Please design the body of a crawler's camera head. It hangs on four arm pivots, turns a camera fork in front and holds two lamps. Datum: the fork's roll axis and the body's front face, measured rearward.

- Pivot studs in side faces 76 apart: M8 x 11 at 7, 10 below the axis; M6 x 8 at 49, 1 above.
- Two 25 x 37 x 7 bearings, at 2 to 9 and 21 to 28. A seal cap closes the front.
- A 16 mm gearmotor on a plate, 22 below the axis. The plate's seat is at 44, with the gears between 35 and 41.
- Lamps, 80 wide and 45 high, centred 59.5 above and below. Their seats are at 13 (upper) and 22 (lower).
- A rear cap at 91, over a room 62 x 47 centred 16.5 below the axis.

It is filled with gas at 1.2 bar and works under water. A knock puts 300 N on a front stud. The lamps' heat must get out. 60 a year.

Bearings, pivots and lamps all have to stay in line, and every joint could leak. One block milled from 6061 settles both, and it also takes the lamps' heat to the water.

Both bearings share one 37 mm bore, 28 mm deep from the front, so they are in line by one cut. The motor room is cut from the rear, 46 mm wide, and widens to 62 mm at the cap. The neck round it is 60 mm wide, which leaves walls of 7 mm.

Gas pushes on the cap with 66.4 × 51.4 mm × 0.12 = 410 N, about 100 N for each of four M3 screws.

The lamp seats are steps above and below the front, each with an O-ring groove. Two screws from behind hold each lamp, so the rear cap stays shut when one is changed. The lamp leads pass through slanting 6 mm holes inside the sealed space, so the gas escapes then and must be refilled.

CAD program (CadQuery, mm):

```python
"""Carrier. X points forward, Y to the left and Z up; y and z are from the roll axis.

The front face is at x = 96, so a place that the brief gives as d behind it is at x = 96 - d.
"""

import math
import cadquery as cq

PITCH = {2: 0.4, 2.5: 0.45, 3: 0.5, 4: 0.7, 5: 0.8, 6: 1.0, 8: 1.25, 10: 1.0, 12: 1.5, 16: 1.5, 20: 1.5, 35: 1.5}
CLEAR = {2: 2.4, 2.5: 2.9, 3: 3.4, 4: 4.5}  # ISO 273, medium
BEARINGS = {6001: (12, 28, 8, 17.1, 22.9), 6800: (10, 19, 5, 12.9, 16.1), 6802: (15, 24, 5, 17.9, 21.1), 6805: (25, 37, 7, 28.8, 33.2), 6902: (15, 28, 7, 19.2, 23.8),
            6903: (17, 30, 7, 21.2, 25.8)}  # bore, outside, width, the rings' lands
GROOVES = {1: (1.4, 0.75), 1.5: (2.1, 1.15), 2: (2.7, 1.5)}  # O-ring cord: width and depth of its groove
LEAD_IN = 0.4
ROLL_SEAT_D = BEARINGS[6805][1]  # H7: this outer ring slides in by hand
ARM = 310
ARM_ANGLE = 52.2
REACH = (round(ARM * math.cos(math.radians(ARM_ANGLE))), round(ARM * math.sin(math.radians(ARM_ANGLE))))
FRONT_FOOT, REAR_FOOT = (-101, 161), (-143, 172)
FRONT_TOP, REAR_TOP = ((x + REACH[0], z + REACH[1]) for x, z in (FRONT_FOOT, REAR_FOOT))
POST_KINDS = {"rear": (6, 8, 12, 10), "front": (8, 11, 14, 12)}  # thread, its length, collar, flats
HEAD_Z = FRONT_TOP[1] + 10
CARRIER_REAR, CARRIER_FRONT, CARRIER_HALF = 41, 96, 38
LAMP_Z = 59.5
LAMP_HALF = 40
LAMP_HIGH = 45
LAMP_FRONT = 103
LAMP_BACK = {1: 83, -1: 74}  # upper, lower; the lower seat within reach of the groove cutter
LAMP_BOARD = (52, 29, 4)
LAMP_SEAL = 2.7
BLOCK_SCREW_Y, BLOCK_SCREW_GRIP = 35, 20  # a lamp comes off whole, by two screws from behind
LAMP_ROOM = (51, 28, 6.5)
LAMP_ROOM_X = 46
LAMP_WAYS = [((72, 13, 47), 35, 54), ((53, 13, -47), 130, 16)]  # start, degrees from straight down, depth
SLOT_X, SLOT_W, SLOT_Z, SLOT_DEPTH, SLOT_EDGE = 67, 18, (-36, 38), 12, 1
BOX_SEAM = 5
BOX_FRONT = 22
BOX_BOTTOM = -48
BOX_TOP = 19
NECK_HALF = 30
BOX_ROOM = (62, 47, 8.5)
BOX_ROOM_Z = -16.5
BOX_FLOOR = 52
BOX_SCREWS = [(s * 33.5, z) for s in (-1, 1) for z in (-43.5, 14.5)]
HEAD_M = 0.8
PINION_Z = 17
ROLL_GEAR_Z = 38
PINION_WIDTH = 6
ROLL_MOTOR_Z, ROLL_GEAR_X = -HEAD_M * (PINION_Z + ROLL_GEAR_Z) / 2, 55
ROLL_BEARING_X = (68, 87)
MOTOR_PLATE_SCREW_Y = 17
SEAL_CAP_SCREW_R = 25
SIDES = (-1, 1)  # right, left


def polar(r, degrees, centre=(0, 0)):
    return centre[0] + r * math.cos(math.radians(degrees)), centre[1] + r * math.sin(math.radians(degrees))


def cross_plane(x, y=0, z=0):
    """Sketches in y and z, at that x."""
    return cq.Workplane("YZ", origin=(x, y, z))


def rounded(size, x, z, grow=0):
    """A rectangle (width, height, corner radius), grown all round."""
    sketch = cq.Sketch().rect(size[0] + 2 * grow, size[1] + 2 * grow).vertices().fillet(size[2] + grow)
    return cross_plane(x, 0, z).placeSketch(sketch)


def tap(spots, d, depth, way=1):
    """A blind thread; its drill goes three pitches deeper."""
    thread = spots.circle(d / 2).extrude(way * depth)
    return thread.union(spots.circle((d - PITCH[d]) / 2).extrude(way * (depth + 3 * PITCH[d])))


def groove(line, cord, way=1):
    """An O-ring's groove along line(grow)."""
    width, depth = GROOVES[cord]
    return line(width / 2).extrude(way * depth).cut(line(-width / 2).extrude(way * depth))


def lamp_line(s):
    return lambda grow: rounded(LAMP_BOARD, LAMP_BACK[s], s * LAMP_Z, LAMP_SEAL + grow)


def box_line(grow):
    return rounded(BOX_ROOM, BOX_SEAM, BOX_ROOM_Z, grow + 2.2)


def cap_line(grow):
    return cross_plane(CARRIER_FRONT).circle(20.75 + grow)


SEAL_CAP_SCREWS = [polar(SEAL_CAP_SCREW_R, a) for a in range(45, 360, 90)]
POSTS = {kind: (x, z - HEAD_Z) for kind, (x, z) in (("front", FRONT_TOP), ("rear", REAR_TOP))}


def lamp_way(degrees):
    return cq.Vector(-math.sin(math.radians(degrees)), 0, -math.cos(math.radians(degrees)))


def make_carrier():
    notch = LAMP_Z - LAMP_HIGH / 2
    length = CARRIER_FRONT - CARRIER_REAR
    carrier = cross_plane(CARRIER_REAR).rect(2 * CARRIER_HALF, 2 * LAMP_Z - 10).extrude(length)
    for s in SIDES:
        carrier = carrier.union(rounded((2 * LAMP_HALF - 1, LAMP_HIGH - 2, 16), CARRIER_REAR, s * (LAMP_Z - 1)).extrude(length))
    carrier = carrier.edges("|X").filter(lambda e: abs(abs(e.Center().y) - CARRIER_HALF) < 0.01).fillet(8.5)
    carrier = carrier.faces("<X").edges().fillet(3)
    for s, back in LAMP_BACK.items():
        carrier = carrier.cut(cross_plane(back, 0, s * (notch + 90) / 2).rect(100, 90 - notch).extrude(LAMP_FRONT - back))

    # rear extension on a narrower neck
    box_z, box_high = (BOX_TOP + BOX_BOTTOM) / 2, BOX_TOP - BOX_BOTTOM
    carrier = carrier.union(rounded((2 * CARRIER_HALF, box_high, 4), BOX_SEAM, box_z).extrude(BOX_FRONT - BOX_SEAM))
    carrier = carrier.union(cross_plane(BOX_FRONT, 0, box_z).rect(2 * NECK_HALF, box_high).extrude(CARRIER_REAR - BOX_FRONT))

    for s in SIDES:
        slot = (
            cq.Workplane("XZ", origin=(SLOT_X, s * (CARRIER_HALF - SLOT_DEPTH), sum(SLOT_Z) / 2))
            .slot2D(SLOT_Z[1] - SLOT_Z[0], SLOT_W, 90)
            .extrude(-s * 2 * SLOT_DEPTH)
        )
        rim = cq.selectors.BoxSelector(
            (SLOT_X - SLOT_W / 2 - 0.5, s * CARRIER_HALF - 0.5, SLOT_Z[0] - 0.5),
            (SLOT_X + SLOT_W / 2 + 0.5, s * CARRIER_HALF + 0.5, SLOT_Z[1] + 0.5),
            boundingbox=True,
        )
        carrier = carrier.cut(slot).edges(rim).chamfer(SLOT_EDGE)
        for kind, spot in POSTS.items():
            d, thread_length, *_ = POST_KINDS[kind]
            side = cq.Workplane("XZ", origin=(0, s * CARRIER_HALF, 0)).pushPoints([spot])
            carrier = carrier.cut(tap(side, d, thread_length + 1, s))

        # lamp seats
        carrier = carrier.cut(rounded(LAMP_ROOM, LAMP_ROOM_X, s * LAMP_Z).extrude(LAMP_BACK[s] - LAMP_ROOM_X))
        carrier = carrier.cut(groove(lamp_line(s), 1.5, -1))
        head_x = LAMP_BACK[s] - BLOCK_SCREW_GRIP
        heads = cross_plane(head_x, 0, s * LAMP_Z).pushPoints([(k * BLOCK_SCREW_Y, 0) for k in SIDES])
        carrier = carrier.cut(heads.circle(CLEAR[3] / 2).extrude(BLOCK_SCREW_GRIP))
        carrier = carrier.cut(heads.circle(6 / 2).extrude(CARRIER_REAR - head_x))

    # motor room, gear chamber and spindle bore
    carrier = carrier.cut(box_line(-2.2).extrude(BOX_FRONT - BOX_SEAM - 4))
    carrier = carrier.cut(rounded((46, *BOX_ROOM[1:]), BOX_SEAM, BOX_ROOM_Z).extrude(BOX_FLOOR - BOX_SEAM))
    carrier = carrier.cut(groove(box_line, 1.5))
    carrier = carrier.cut(tap(cross_plane(BOX_SEAM).pushPoints(BOX_SCREWS), 3, 8))
    bore = (
        cq.Workplane("XY")
        .polyline([
            (CARRIER_FRONT, 0),
            (CARRIER_FRONT, ROLL_SEAT_D / 2 + LEAD_IN),
            (CARRIER_FRONT - LEAD_IN, ROLL_SEAT_D / 2),
            (ROLL_BEARING_X[0], ROLL_SEAT_D / 2),
            (ROLL_BEARING_X[0], 34 / 2),
            (BOX_FLOOR + 1, 34 / 2),
            (BOX_FLOOR + 1, 0),
        ])
        .close()
        .revolve(360, (0, 0, 0), (1, 0, 0))
    )
    carrier = carrier.cut(bore)
    carrier = carrier.cut(
        cross_plane(BOX_FLOOR, 0, (ROLL_MOTOR_Z - 2) / 2)
        .slot2D(-2 - ROLL_MOTOR_Z + 2 * 9, 2 * 9, 90)
        .extrude(ROLL_GEAR_X + PINION_WIDTH + 1.5 - BOX_FLOOR)
    )
    plate_screws = [(s * MOTOR_PLATE_SCREW_Y, ROLL_MOTOR_Z) for s in SIDES]
    carrier = carrier.cut(tap(cross_plane(BOX_FLOOR).pushPoints(plate_screws), 3, 6))
    carrier = carrier.cut(groove(cap_line, 1.5, -1))
    carrier = carrier.cut(tap(cross_plane(CARRIER_FRONT).pushPoints(SEAL_CAP_SCREWS), 3, 7, -1))
    for start, degrees, depth in LAMP_WAYS:
        way = lamp_way(degrees)
        plane = cq.Plane(origin=cq.Vector(*start) - way * 5, normal=way)
        carrier = carrier.cut(cq.Workplane(plane).circle(6 / 2).extrude(depth + 5))
    return carrier


result = make_carrier()
```
